- Finger piece on the lever of a mixer's sliding level control.
- Datum: the control face. The lever is flat steel, 1.2 × 5 mm, its 5 mm side along the travel, and ends 10.6 mm in front of the face.
- Travel: 65 mm, in a slot 2.5 mm wide.
- At the end of travel the nearest knob's skirt is 25.5 mm from the lever's centre; fingers need 12 mm between the two.
- Levers stand 36 mm apart; four neighbouring caps must fit within 140 mm.
- Scale marks on the face run from 2.5 to 13.5 mm either side of the slot's centre. Their outer ends must show, and the cap must point to them.
- A leaning hand may press it with 50 N.
- Must come off by hand for service, with no tool.
- Needed: 21,000 a year.

A fingertip has to push this piece both ways without slipping, so the top is hollowed to a 12 mm radius, 3 mm deep. The cap is 12.5 × 23 mm at its rim and 14.5 mm high. That leaves 14 mm to the nearest knob and about 7 mm of each scale mark in view. An index line, 0.8 mm wide and 0.25 mm deep, runs over the top and down both flanks.

It is moulded in ABS, cored from below to walls of about 1.5 mm, with 3° of taper outside. A central boss takes the lever 8.6 mm deep, so the rim runs 2 mm above the face. The boss is slit near its mouth, and each half has a crush rib that stands 0.1 mm into the lever. The slit lets the walls spring, so the cap pushes on and pulls off.

A 50 N press bears on the lever's 6 mm² end at about 8 MPa.

The model, in FreeCAD:

```python
"""Fader cap. z = 0 at its rim, 2 mm in front of the control face, and z points away from the face; y runs along the travel.
SLIDER_Y, PLATE_Y and PLATE_BACK are depths behind the control face."""

from math import radians, tan

import FreeCAD as App
import Part
from FreeCAD import Vector

SHEET = 1.2
SPACER_L = 7
PLATE_Y = SHEET + SPACER_L
PLATE_BACK = PLATE_Y + SHEET  # the controls seat here
DRAFT, SEAT_DRAFT = 1, 0.5
SEAT_PLAY, PINCH, LEAD_IN, LEAD_L = 0.05, 0.1, 0.6, 0.8  # the seat is free but for a rib on each of its two walls, which stands PINCH into the lever
CRUSH_W, CRUSH_CREST, CRUSH_H, CRUSH_RAMP = 0.4, 0.15, 0.3, 25  # section and nose of the ribs
GROOVE_DEPTH = 0.25
SLIDER_W, SLIDER_L, SLIDER_H, SLIDER_Y, SLIDER_RIM = 12.5, 23, 14.5, -2, 1
SLIDER_LEDGE, SLIDER_TAPER, SCOOP_R, SCOOP_DEPTH, LINE_W = 0.4, 3, 12, 3, 0.8
MOULD_WALL = 1.5
BOSS_WALL = 2
BOSS_L = 9
SLIDER_SLIT = (10, 0.8, 5)
LEVER_W, LEVER_T, LEVER_L = 5, 1.2, 20

X_AXIS, Z_AXIS = Vector(1, 0, 0), Vector(0, 0, 1)


def prism_x(points, reach):
    """Prism on an outline of (y, z) points, from x = -reach to x = reach"""
    outline = Part.makePolygon([Vector(-reach, y, z) for y, z in points + points[:1]])
    return Part.Face(outline).extrude(Vector(2 * reach, 0, 0))


def prism_y(points, reach):
    """Prism on an outline of (x, z) points, from y = -reach to y = reach"""
    outline = Part.makePolygon([Vector(x, -reach, z) for x, z in points + points[:1]])
    return Part.Face(outline).extrude(Vector(0, 2 * reach, 0))


def drafted_block(width, length, radius, height, taper):
    """Block on z = 0 with rounded corners, which narrows upwards by taper degrees on each side"""
    inset = height * tan(radians(taper))
    x, y = width / 2 - radius, length / 2 - radius

    def section(half):
        return [(-half, 0), (half, 0), (half - inset, height), (inset - half, height)]

    corner = Part.makeCone(radius, radius - inset, height, Vector(), Z_AXIS, 90)
    corners = [
        corner.rotated(Vector(), Z_AXIS, 90 * i).translated(Vector(cx, cy, 0))
        for i, (cx, cy) in enumerate([(x, y), (-x, y), (-x, -y), (x, -y)])
    ]
    block = prism_y(section(width / 2), y)
    return block.multiFuse([prism_x(section(length / 2), x)] + corners).removeSplitter()


def top_edges(shape):
    """Edges along x at the top of the cap, in order of y"""
    edges = [
        e for e in shape.Edges
        if all(abs(v.Z - SLIDER_H) < 1e-5 for v in e.Vertexes)
        and abs(e.Vertexes[0].Y - e.Vertexes[-1].Y) < 1e-5
    ]
    return sorted(edges, key=lambda e: e.CenterOfMass.y)


def seat_rib(face, mouth, end, pinch=PINCH, width=CRUSH_W, crest=CRUSH_CREST):
    """Rib on the -y wall of a seat; it presses on a face at y = -face, and runs along the pull from its nose to the floor"""
    foot, nose = pinch - face - CRUSH_H, mouth + LEAD_L
    points = [(-width / 2, foot), (width / 2, foot), (crest / 2, pinch - face), (-crest / 2, pinch - face)]
    outline = Part.makePolygon([Vector(x, y, nose) for x, y in points + points[:1]])
    rib = Part.Face(outline).extrude(Vector(0, 0, end - nose))
    ramp = prism_x(
        [(foot, nose), (foot + CRUSH_H, nose), (foot + CRUSH_H, nose + CRUSH_H / tan(radians(CRUSH_RAMP)))],
        width,
    )
    return rib.cut(ramp)


def sprung_seat(width, thickness, depth, slit, mouth, root):
    """Room for the lever: a slit between two springy walls, which funnels into a closed pocket"""
    x, y, slope = width / 2 + SEAT_PLAY, thickness / 2 + SEAT_PLAY, tan(radians(SEAT_DRAFT))
    front = [(slit / 2, mouth), (slit / 2 - slope * root, root - LEAD_L), (x + slope * (depth - root), root + LEAD_L), (x, depth)]
    side = [(y + LEAD_IN, mouth), (y + slope * (depth - mouth), mouth + LEAD_L), (y, depth)]
    room = prism_y(front + [(-u, v) for u, v in reversed(front)], y + LEAD_IN)
    room = room.common(prism_x(side + [(-u, v) for u, v in reversed(side)], slit / 2))
    rib = seat_rib(thickness / 2, mouth, depth)
    return room.cut(rib).cut(rib.rotated(Vector(), Z_AXIS, 180))


seat, waist = SLIDER_Y - (PLATE_BACK - LEVER_L), SLIDER_H - SCOOP_DEPTH
width, length = SLIDER_W - 2 * SLIDER_LEDGE, SLIDER_L - 2 * SLIDER_LEDGE
scoop_start = Vector(-SLIDER_W / 2, 0, waist + SCOOP_R)

core = drafted_block(
    width - 2 * MOULD_WALL, length - 2 * MOULD_WALL, 1.2, SLIDER_H - MOULD_WALL - 1, SLIDER_TAPER
).cut(Part.makeCylinder(SCOOP_R + MOULD_WALL, SLIDER_W, scoop_start, X_AXIS))

part = drafted_block(width, length, 1.6, SLIDER_H, SLIDER_TAPER)
# hollow for the finger
part = part.cut(Part.makeCylinder(SCOOP_R, SLIDER_W, scoop_start, X_AXIS))
part = part.makeFillet(1.2, top_edges(part)[1:3])
# this fillet runs on along the tangent edges, all round the top
part = part.makeFillet(0.6, top_edges(part)[:1])

rim = drafted_block(SLIDER_W, SLIDER_L, 2, SLIDER_RIM, SLIDER_TAPER)

# index line over top and flanks
line_x, line_z = width / 2 - GROOVE_DEPTH, waist - GROOVE_DEPTH
line_top = line_x - line_z * tan(radians(SLIDER_TAPER))
outer_x = (SLIDER_W + 1) / 2
line = prism_y(
    [
        (-outer_x, 0), (-line_x, 0), (-line_top, line_z), (line_top, line_z),
        (line_x, 0), (outer_x, 0), (outer_x, SLIDER_H), (-outer_x, SLIDER_H),
    ],
    LINE_W / 2,
)

# slit boss for the lever, narrowing downwards from the roof
boss_top = waist - MOULD_WALL / 4
boss = drafted_block(LEVER_T + 2 * BOSS_WALL, BOSS_L, 0.5, boss_top - SLIDER_SLIT[1], DRAFT / 2)
boss = boss.rotated(Vector(), X_AXIS, 180).translated(Vector(0, 0, boss_top))

lever_room = sprung_seat(LEVER_W, LEVER_T, seat, *SLIDER_SLIT).rotated(Vector(), Z_AXIS, 90)

result = part.fuse(rim).cut(line).cut(core).fuse(boss).cut(lever_room).removeSplitter()
Part.show(result)
```
